Each rotor arm of a camera drone plugs into the body and is locked by a ring that a gloved hand tightens and undoes, 1,200 rings a year, outdoors. Counting along the arm from the face where the two halves meet, the body's half has an M45 × 1.5 male thread from 5 to 12.5 mm inboard, a 2 mm O-ring on a 42.6 mm diameter at 13.7 mm, and a 50 mm flange from 16 mm; the arm's half has a shoulder 42 mm across and 4 mm long, then a 39 mm neck to 24 mm outboard. The ring must stay on the arm when undone and must not shake loose; the arm's 30 N m of bending is carried by a spigot inside, but the ring should survive it alone.

An inward lip of 39.4 mm bore runs on the 39 mm neck and pulls on the 42 mm shoulder, so the ring clamps the arm and cannot fall off it. If it had to hold 30 N m alone, tipping about the shoulder's edge would load it with 1.4 kN. Over 166 mm² of lip that averages 9 MPa.

Five pitches engage, so five turns free it. Past the thread a plain skirt of 46.1 mm bore squeezes the O-ring by about 13%, and that friction resists vibration.

For gloves, ten flutes 1.4 mm deep are milled into the 53 mm outside. They leave 2.4 mm of wall at the thread relief and stop short of the skirt, which stays round. Shallower flutes continue over the nose.

The ring is turned and threaded from 6061 tube, then tumbled smooth and anodised.

The model, in build123d:

```python
"""Collar."""

from build123d import *

NUT_THREAD = 45
THREAD_Z = (-12.5, -5)
SHOULDER_T = 4
COLLAR_R, COLLAR_Z, FLUTES, FLUTE_D, FLUTE_DEEP, FLUTE_W = 26.5, (-15.5, 16), 10, 6, 1.4, 5
COLLAR_OUT = [(COLLAR_R - 0.8, COLLAR_Z[0]), (COLLAR_R, COLLAR_Z[0] + 0.8), (COLLAR_R, 5), (23, 9), (22.5, 14.5), (21, COLLAR_Z[1])]
SCALLOP_R, SCALLOP_Z, SCALLOP_W = 22, 8, 3  # the flutes go on, shallower, over the collar's nose
COLLAR_RELIEF = (NUT_THREAD / 2 + 0.2, -4)
COLLAR_IN = [(23.7, COLLAR_Z[0]), (23.05, COLLAR_Z[0] + 0.8), (23.05, THREAD_Z[0]), (NUT_THREAD / 2, THREAD_Z[0]), (NUT_THREAD / 2, COLLAR_RELIEF[1]), COLLAR_RELIEF, (COLLAR_RELIEF[0], SHOULDER_T), (19.7, SHOULDER_T), (19.7, COLLAR_Z[1])]


def half_section(outside, inside=()):
    """Half the section of a round piece, from its outside and its inside (radius, z)."""
    inside = list(inside) or [(0, outside[0][1])]
    if inside[0][0] == 0:
        inside = [(0, outside[0][1])] + inside[1:] if len(inside) == 1 else [(0, outside[0][1])] + inside
    points = outside + (inside[::-1] if len(inside) > 1 else [(0, outside[-1][1]), inside[0]])
    return Face(Wire.make_polygon([(r, 0, z) for r, z in points]))


def flute(radius, width):
    """One hollow between the collar's grip ribs, seen along the arm."""
    with BuildSketch() as cut:
        with Locations((radius + FLUTE_D / 2, 0)):
            SlotCenterToCenter(width, FLUTE_D, rotation=90)
    return cut.sketch


with BuildPart() as collar:
    revolve(half_section(COLLAR_OUT, COLLAR_IN), axis=Axis.Z)
    for radius, width, start in ((COLLAR_R - FLUTE_DEEP, FLUTE_W, THREAD_Z[0]), (SCALLOP_R, SCALLOP_W, SCALLOP_Z)):
        with BuildSketch(Plane.XY.offset(start)):
            with PolarLocations(0, FLUTES):
                add(flute(radius, width))
        extrude(amount=COLLAR_Z[1] - start, mode=Mode.SUBTRACT)

result = collar.part
```
